Half of an airtight track tunnel on a window robot, this part also houses the drive. From the drive axle (mm; x along the track, y away from the glass, z from the tunnel's joint), an 18 wide belt of 20 outer radius runs round wheels at x 0 and -80 with flanges to z 10.5; the idler's sliding block is 14.5 x 6.4, from x -91 to -76.5 and to z 18.2, and moves 1 each way. A 9.4 journal passes at z 11 to 13; three 18-tooth planets, module 0.5, orbit at 7.6 radius, z 15.3 to 20.3, inside 48 fixed teeth, giving up to 1 N m. The worm turns a 40-tooth wheel on the drive axle; its axis is at y 13, z 27.3, with a 7 x 3 bearing at x 10 under 20 N thrust and a 27.7 motor from x -16 to -54, its encoder and socket to -62, its plate 1 thick and square at the end toward the tunnel. A cover closes it at z 27.3; its 25.6 spigot reaches 2 in and centres the drive axle's end. The floor's gasket is at y -14, with screws at x 28.5 and -108.5, z 6.5, in posts that end at y -4, and one from below at x -40, z 18. Wet; 60,000 yearly.

Gear centres stay true if one part sets them, so tunnel, gearbox and motor cradle are a single PC-ABS moulding, which hardly swells in the wet. The drive axle itself sits in the cover and the other half; a spigot centres the cover in the gearbox's round room.

The 48 teeth are moulded into its back with half a degree of draft. At 1 N m out they hold 1 x 48 / 60 = 0.8 N m, which is 22 N on each of three meshes at 12 mm radius. The journal runs in a 9.6 mm bore through the 2 mm side plate.

The box is split at the worm's axis, so worm, bearing and motor simply drop in. Shoulders touch only the bearing's outer ring and take the thrust. The motor's plate stands between two ribs with 0.25 mm of play each way, so the motor can't fight the bearing; the box's walls stop the plate's square end from turning.

A boss under the motor takes the screw from below, so suction can't pull the floor off the gasket in mid-span. A rebate along the joint takes the other half's tongue.

The model, in FreeCAD:

```python
"""Inner track shell. Half of the tunnel; its back holds the ring gear, the worm's room and bearing, the motor's cradle and the boss that the floor is tied to."""

import math
import FreeCAD as App
import Part
from FreeCAD import Vector

WALL, THIN, RIB = 2, 1.6, 1.2
DRAFT, FINE = 1, 0.6  # degrees; fine on ribs and in bores
GAP = 0.2  # play of the journal in its bore
BIG, SMALL = 2.9, 2.2  # thread-forming screws
PILOT = {BIG: 2.3, SMALL: 1.75}
CLEAR = {BIG: 3.2, SMALL: 2.5}
BOSS = {BIG: 6.4, SMALL: 5}
PILOT_DEPTH = {BIG: 9, SMALL: 7}
LEAD_IN = 0.3
WHEELBASE = 80
HOOD_R, HOOD_T, HOOD_Z, HOOD_FOOT = 21.2, 2.4, 11, -14
SIDE_Z = HOOD_Z + WALL
HOOD_SCREWS = [(-27, 0), (27 - WHEELBASE, 0)]
LUG_X, LUG_Y, LUG_T, LUG_Z = 28.5, -4, 2.5, 6.5
TIE_Z = 18
BLOCK_X, BLOCK_W, BLOCK_TOP, TENSION_Z, TAKE_UP = (-11, 3.5), 6.4, 18.2, 15.6, 1  # two screws draw the idler's blocks back until each run of the belt has 20 N
JOURNAL_D = 9.4
MODULE = 0.5
PRESSURE = 20
BACKLASH = 0.05
SHIFT = 0.2
RING = 48
WORM_WHEEL = 40
RING_TOP = 20.5
WORM_D = 6
WORM_Y, WORM_Z = (MODULE * WORM_WHEEL + WORM_D) / 2, 27.3
GEARBOX_R = 14.4
GEARBOX_END_X = 10
GEARBOX_TOP_Y = 19
BEARING = (3, 7, 3)
BEARING_X = GEARBOX_END_X
WORM_END_X = 14.6
BEARING_ROOM = 5.8
MOTOR_D = 27.7
MOTOR_L = 37.8
MOTOR_X = -16
MOTOR_PLATE_T = 1
MOTOR_FLOAT = 0.25
MOTOR_BOX_X = (-63.6, -9.5)
MOTOR_BOX_R = 15.75
COVER_SCREWS = [(19.8, WORM_Y), (-22, -5.7), (-66.5, 19)]
X, Y, Z = Vector(1, 0, 0), Vector(0, 1, 0), Vector(0, 0, 1)


def lean(height, draft=DRAFT):
    return abs(height) * math.tan(math.radians(draft))


def polar(r, angle):
    return Vector(r * math.cos(math.radians(angle)), r * math.sin(math.radians(angle)), 0)


def chain(*runs):
    """A wire of lines (two points) and arcs (three points)."""
    return Part.Wire([(Part.Arc if len(run) == 3 else Part.LineSegment)(*run).toShape() for run in runs])


# Each outline is a function that gives its wire, drawn in by an inset.


def span(x0, x1, y0, y1, r=0):
    """A rectangle, with round corners if r is given."""
    def wire(inset):
        a, b, c, d = x0 + inset, x1 - inset, y0 + inset, y1 - inset
        if not r:
            return Part.makePolygon([Vector(a, c, 0), Vector(b, c, 0), Vector(b, d, 0), Vector(a, d, 0), Vector(a, c, 0)])
        q = r - inset
        k = q * (1 - math.sqrt(0.5))
        return chain(
            (Vector(a + q, c, 0), Vector(b - q, c, 0)),
            (Vector(b - q, c, 0), Vector(b - k, c + k, 0), Vector(b, c + q, 0)),
            (Vector(b, c + q, 0), Vector(b, d - q, 0)),
            (Vector(b, d - q, 0), Vector(b - k, d - k, 0), Vector(b - q, d, 0)),
            (Vector(b - q, d, 0), Vector(a + q, d, 0)),
            (Vector(a + q, d, 0), Vector(a + k, d - k, 0), Vector(a, d - q, 0)),
            (Vector(a, d - q, 0), Vector(a, c + q, 0)),
            (Vector(a, c + q, 0), Vector(a + k, c + k, 0), Vector(a + q, c, 0)),
        )
    return wire


def plan(width, length, x, y):
    """A rectangle about its centre."""
    return span(x - width / 2, x + width / 2, y - length / 2, y + length / 2)


def oval(x0, y0, x1, y1, d):
    """A slot with round ends about two points."""
    def wire(inset):
        p, q, r = Vector(x0, y0, 0), Vector(x1, y1, 0), d / 2 - inset
        length = math.hypot(x1 - x0, y1 - y0)
        u = Vector((x1 - x0) / length * r, (y1 - y0) / length * r, 0)
        n = Vector(-u.y, u.x, 0)
        return chain((p - n, q - n), (q - n, q + u, q + n), (q + n, p + n), (p + n, p - u, p - n))
    return wire


def disc(r, foot):
    """A circle about the origin, cut off below the foot."""
    def wire(inset):
        r1, y = r - inset, foot + inset
        if r <= -foot:
            return Part.Wire([Part.makeCircle(r1)])
        x = math.sqrt(r1 ** 2 - y ** 2)
        return chain((Vector(-x, y, 0), Vector(x, y, 0)), (Vector(x, y, 0), Vector(0, r1, 0), Vector(-x, y, 0)))
    return wire


def pull(outlines, z0, z1, draft=DRAFT):
    """Extrudes outlines from z0 to z1; they narrow toward z1 by the draft."""
    solids = []
    for outline in outlines:
        start = outline(0).translated(Vector(0, 0, z0))
        if draft:
            end = outline(lean(z1 - z0, draft)).translated(Vector(0, 0, z1))
            solids.append(Part.makeLoft([start, end], True, True))
        else:
            solids.append(Part.Face(start).extrude(Vector(0, 0, z1 - z0)))
    return solids


def rounds(spots, d, z0, z1, draft=DRAFT):
    """Round bosses or cores from z0 to z1, d across at z1 and wider toward z0 by the draft."""
    height, way = abs(z1 - z0), Vector(0, 0, math.copysign(1, z1 - z0))
    if draft:
        return [Part.makeCone(d / 2 + lean(height, draft), d / 2, height, Vector(x, y, z0), way) for x, y in spots]
    return [Part.makeCylinder(d / 2, height, Vector(x, y, z0), way) for x, y in spots]


def bores(spots, d, z0, z1):
    """Straight holes from z0 to z1, with a lead-in at z0."""
    return rounds(spots, d, z0, z1, 0) + rounds(spots, d, z0, z0 + math.copysign(LEAD_IN, z1 - z0), 45)


def pilots(spots, screw, z0, z1):
    """Cored holes for thread-forming screws, which enter at z0."""
    cores = rounds(spots, PILOT[screw] - 2 * lean(z1 - z0, FINE), z0, z1, FINE)
    return cores + rounds(spots, PILOT[screw] - 0.1, z0, z0 + math.copysign(LEAD_IN, z1 - z0), 45)


def side_pilot(depth):
    """The core of a small screw's pilot that lies across the pull, from z = 0."""
    core, lead_in = pilots([(0, 0)], SMALL, 0, depth)
    return core.fuse(lead_in)


def gear_outline(teeth, shift, backlash, root, tip, turn=0):
    """Involute teeth, the first one at the angle turn."""
    pitch, alpha = MODULE * teeth / 2, math.radians(PRESSURE)
    base = pitch * math.cos(alpha)
    involute = lambda a: math.tan(a) - a
    thickness = MODULE * (math.pi / 2 + 2 * shift * math.tan(alpha)) - backlash
    half = lambda r: math.degrees(thickness / 2 / pitch + involute(alpha) - involute(math.acos(base / r)))
    step = 360 / teeth
    radii = (root, 0.6 * root + 0.4 * tip, tip)
    runs = []
    for k in range(teeth):
        at = turn + k * step
        runs.append([polar(r, at - half(r)) for r in radii])
        runs.append([polar(tip, at - half(tip)), polar(tip, at + half(tip))])
        runs.append([polar(r, at + half(r)) for r in reversed(radii)])
        runs.append([polar(root, at + half(root)), polar(root, at + step - half(root))])
    return chain(*runs)


def hood_outline(r, foot=HOOD_FOOT):
    """The tunnel over both wheels, r from their axles and open toward the glass."""
    def wire(inset):
        r1, y = r - inset, foot + inset
        idler = Vector(-WHEELBASE, 0, 0)
        return chain(
            (idler + Vector(-r1, y, 0), Vector(r1, y, 0)),
            (Vector(r1, y, 0), Vector(r1, 0, 0)),
            (Vector(r1, 0, 0), polar(r1, 45), Vector(0, r1, 0)),
            (Vector(0, r1, 0), idler + Vector(0, r1, 0)),
            (idler + Vector(0, r1, 0), idler + polar(r1, 135), idler + Vector(-r1, 0, 0)),
            (idler + Vector(-r1, 0, 0), idler + Vector(-r1, y, 0)),
        )
    return wire


def lug_outline():
    return plan(WHEELBASE + 2 * LUG_X + 8, LUG_T, -WHEELBASE / 2, LUG_Y + LUG_T / 2)


def gear_room(wall):
    """Plan of the room for worm wheel and worm, grown by a wall."""
    return [
        disc(GEARBOX_R - THIN + wall, HOOD_FOOT + 0.15),
        span(MOTOR_BOX_X[1] - THIN - 1, GEARBOX_END_X - THIN + wall, 0, GEARBOX_TOP_Y - THIN + wall),
    ]


def motor_room(wall):
    r = MOTOR_BOX_R - THIN + wall
    return span(MOTOR_BOX_X[0] + THIN - wall, MOTOR_BOX_X[1] - THIN + wall, WORM_Y - r, WORM_Y + r, 0.4 + wall)


def bearing_house():
    r = BEARING[1] / 2 + THIN
    return span(BEARING_X - THIN - 1, WORM_END_X + 0.6 + THIN, WORM_Y - r, WORM_Y + r, 0.6)


def along_worm(x):
    """A place on the worm's axis."""
    return Vector(x, WORM_Y, WORM_Z)


def bearing_room():
    """Half of it lies in the shell and half in the cover; its shoulders touch the outer ring only."""
    return [
        Part.makeCylinder(BEARING_ROOM / 2, WORM_END_X + 0.6, along_worm(0), X),
        Part.makeCylinder((BEARING[1] + 0.02) / 2, BEARING[2] + 0.04, along_worm(BEARING_X - 0.02), X),
    ]


def block_outline(grow=0, travel=0):
    x0, x1 = (x - WHEELBASE for x in BLOCK_X)
    return span(x0 - travel - grow, x1 + travel + grow, -BLOCK_W / 2 - grow, BLOCK_W / 2 + grow, 0.6 + grow)


def cover_ears():
    """Three ears, each drawn out to the gearbox's wall."""
    (x0, y0), (x1, y1), (x2, y2) = COVER_SCREWS
    d = BOSS[SMALL] + 0.2
    return [oval(x0 - 2.4, y0, x0, y0, d), oval(x2, y2, x2 + 2.4, y2, d), oval(x1, y1, x1, y1 + 2.4, d)]


def half_hood(side_outlines):
    """A side plate at z = HOOD_Z with half of the tunnel and of its two lugs, and a shut pocket in which the idler's block slides."""
    plate = pull(side_outlines, HOOD_Z, SIDE_Z, 0)
    half = plate[0].multiFuse(plate[1:]).removeSplitter()
    half = half.fuse(pull([block_outline(THIN + 0.1, TAKE_UP)], SIDE_Z, BLOCK_TOP + 0.1 + THIN, FINE)[0])
    half = half.cut(pull([block_outline(0.08, TAKE_UP)], HOOD_Z, BLOCK_TOP + 0.1, FINE)[0])
    depth = TAKE_UP + WALL
    half = half.cut(Part.makeCylinder(CLEAR[SMALL] / 2, depth, Vector(BLOCK_X[0] - WHEELBASE - depth, 0, TENSION_Z), X))
    half = half.multiFuse(pull([hood_outline(HOOD_R + HOOD_T), lug_outline()], HOOD_Z, 0, FINE))
    half = half.cut(pull([hood_outline(HOOD_R + lean(HOOD_Z), HOOD_FOOT - 2)], 0, HOOD_Z, DRAFT)[0])
    for x in (LUG_X, -WHEELBASE - LUG_X):
        half = half.cut(Part.makeCylinder(CLEAR[BIG] / 2, LUG_T + 2, Vector(x, LUG_Y - 1, LUG_Z), Y))
    return half.removeSplitter()


box = [*gear_room(THIN), motor_room(THIN), bearing_house(), *cover_ears()]
ring_tip, ring_root = (MODULE * (RING / 2 + SHIFT + k) for k in (-0.8, 1.15))
flare = lean(RING_TOP - SIDE_Z, 0.5)
plate_x, tie_x, tie_top = MOTOR_X + MOTOR_PLATE_T + MOTOR_FLOAT, -WHEELBASE / 2, WORM_Y - MOTOR_BOX_R

ribs = pull([plan(RIB + 0.3, 2 * MOTOR_BOX_R - 2, MOTOR_X - MOTOR_L + 9, WORM_Y)], SIDE_Z, WORM_Z - 4, FINE)
ribs += pull([plan(RIB + 0.3, 2 * MOTOR_BOX_R - 2, MOTOR_X - MOTOR_FLOAT - 0.75, WORM_Y)], SIDE_Z, RING_TOP, FINE)  # the motor plate floats between
ribs += pull([span(plate_x, plate_x + 1.5, WORM_Y + 7, WORM_Y + MOTOR_BOX_R - 1)], SIDE_Z, RING_TOP, FINE)  # these two ribs
motor = Part.makeCylinder(MOTOR_D / 2 + 0.05, MOTOR_L, along_worm(MOTOR_X - MOTOR_L), X)
cradle = [rib.cut(motor) for rib in ribs]

# its teeth have half a degree of draft
ring = Part.makeLoft([
    gear_outline(RING, SHIFT, -BACKLASH - k * flare, ring_tip + (k - 0.5) * flare / 2, ring_root + k * flare / 2, 180 / RING).translated(Vector(0, 0, z))
    for k, z in ((-0.4, SIDE_Z), (1.8, RING_TOP))
], True, True)

shell = half_hood([hood_outline(HOOD_R + HOOD_T), lug_outline()] + box)
shell = shell.cut(pull([hood_outline(HOOD_R + HOOD_T / 2, HOOD_FOOT - 2)], 0, 1.4, 0)[0])  # rebate
shell = shell.multiFuse(rounds(HOOD_SCREWS, BOSS[BIG], HOOD_Z, 0))
for core in pilots(HOOD_SCREWS, BIG, 0, HOOD_Z):
    shell = shell.cut(core)
shell = shell.multiFuse(pull(box, SIDE_Z, WORM_Z, FINE)).removeSplitter()
rooms = pull(gear_room(0) + [motor_room(0)], WORM_Z, SIDE_Z, FINE)
shell = shell.cut(rooms[0].multiFuse(rooms[1:]))
shell = shell.fuse(rounds([(0, 0)], 2 * -HOOD_FOOT - 0.8, SIDE_Z, RING_TOP, FINE)[0]).removeSplitter()
shell = shell.cut(ring)
shell = shell.multiFuse(cradle)
for core in bores([(0, 0)], JOURNAL_D + GAP, SIDE_Z, HOOD_Z) + pilots(COVER_SCREWS, SMALL, WORM_Z, SIDE_Z) + bearing_room():
    shell = shell.cut(core)
shell = shell.cut(pull([span(BEARING_X + 0.2, WORM_END_X + 0.4, WORM_Y - 1.9, WORM_Y + 1.9)], WORM_Z, SIDE_Z, FINE)[0])  # cored under the bearing
shell = shell.fuse(pull([span(tie_x - BOSS[SMALL] / 2 - 0.1, tie_x + BOSS[SMALL] / 2 + 0.1, HOOD_FOOT, tie_top + 0.5)], SIDE_Z, TIE_Z + BOSS[SMALL] / 2, FINE)[0])
shell = shell.cut(pull([span(tie_x - 1.1, tie_x + 1.1, HOOD_FOOT + THIN, tie_top)], HOOD_Z, TIE_Z - BOSS[SMALL] / 2, DRAFT)[0])
tie_pilot = side_pilot(PILOT_DEPTH[SMALL] + 2).transformed(App.Placement(Vector(tie_x, HOOD_FOOT, TIE_Z), App.Rotation(X, -90)).toMatrix())
shell = shell.cut(tie_pilot)

result = shell.removeSplitter()
Part.show(result)
```
